The rear left corner of our chiller cabinet needs its post, 40 a year. Heights are from its lower end, 50 mm above the floor, where an M12 levelling foot stands on its axis; the frame ends at 1626 mm.

Rails of 32 mm square steel tube meet it from the front, centred at 94, 1074 and 1610 mm, and along the rear at 94, 688 and 1610 mm. All outer faces are flush.

Panels are held by M5 screws that are driven from outside and undone for service, each 19 mm from the post's outer corner. The side panel's are at 165.5, 623, 1081 and 1538.5 mm, the rear panels' at 165.5, 611.5, 764.5, 1151.5 and 1538.5 mm.

If the 480 kg cabinet rocks on two feet, this one takes 2.4 kN. A shove can put 350 N sideways on it at the floor. The room is clean and dry.

The rails decide the section. A 32 mm square tube lies flush with them on both outer faces, and in mild steel it can be welded to them. It is sawn to 1626 mm, drilled in a jig and powder coated with the frame.

The wall is 3 mm. At the weakest level, where two holes share one height, 2400 N on 293 mm² is 8 MPa. A shove acts 128 mm below the lowest rail: 350 × 128 = 45 N m, over 2.9 cm³, is 15 MPa.

Nobody can reach a nut inside the tube, and a 3 mm wall would hold under four turns of M5. Nine 7 mm holes therefore take blind rivet nuts, four in the side face and five in the rear. Where two nuts share a height, setting both 19 mm from the corner leaves 3.6 mm each way between their 11.9 mm long bodies.

The lower end stays open, so its 26 mm bore can take a threaded plug for the foot.

CAD program (OpenSCAD, mm):

```openscad
// Rear left post.

$fn = 96;
eps = 0.01;

RIVET_M5_HOLE = 7;
HEIGHT = 1676;
TUBE = 32;
TUBE_R = 4;
TUBE_WALL = 3;
LEG_Z = 50;    // underside of the legs
BASE_Z = 128;  // underside of the base rails
HALF = TUBE / 2;
SEAM_Z = 738;
SCREW_INSET = 19;
SCREW_LOW = BASE_Z + SCREW_INSET;
SCREW_HIGH = HEIGHT - SCREW_INSET;
CORNER_STEP = 68.5;
SEAM_STEP = 8;
SCREW_OFFSET = SCREW_INSET - HALF;  // from the post's axis, towards the middle of the panel

function spread(first, last, count) =
    [for (k = [0 : count - 1]) first + (last - first) * k / (count - 1)];

// Heights of the screws up one edge of a panel
function edge_screws(low, high, count) =
    spread(low + CORNER_STEP, high - CORNER_STEP, count);

SIDE_SCREWS = edge_screws(SCREW_LOW, SCREW_HIGH, 4);
PORT_PANEL_SCREWS = edge_screws(SEAM_Z + SEAM_STEP, SCREW_HIGH, 3);
REAR_PANEL_SCREWS = edge_screws(SCREW_LOW, SEAM_Z - SEAM_STEP, 2);

module rounded_square(size, r) {
    offset(r = r) square(size - 2 * r, center = true);
}

module tube(length) {
    linear_extrude(height = length)
        difference() {
            rounded_square(TUBE, TUBE_R);
            rounded_square(TUBE - 2 * TUBE_WALL, TUBE_R - TUBE_WALL);
        }
}

// Hole for a rivet nut, through one wall along +z
module bore() {
    translate([0, 0, -eps])
        cylinder(d = RIVET_M5_HOLE, h = TUBE_WALL + 2 + eps);
}

difference() {
    tube(HEIGHT - LEG_Z);

    // Side panel
    for (z = SIDE_SCREWS)
        translate([SCREW_OFFSET, -HALF, z - LEG_Z])
            rotate([-90, 0, 0]) bore();

    // Port panel and rear panel
    for (z = concat(PORT_PANEL_SCREWS, REAR_PANEL_SCREWS))
        translate([-HALF, SCREW_OFFSET, z - LEG_Z])
            rotate([0, 90, 0]) bore();
}
```
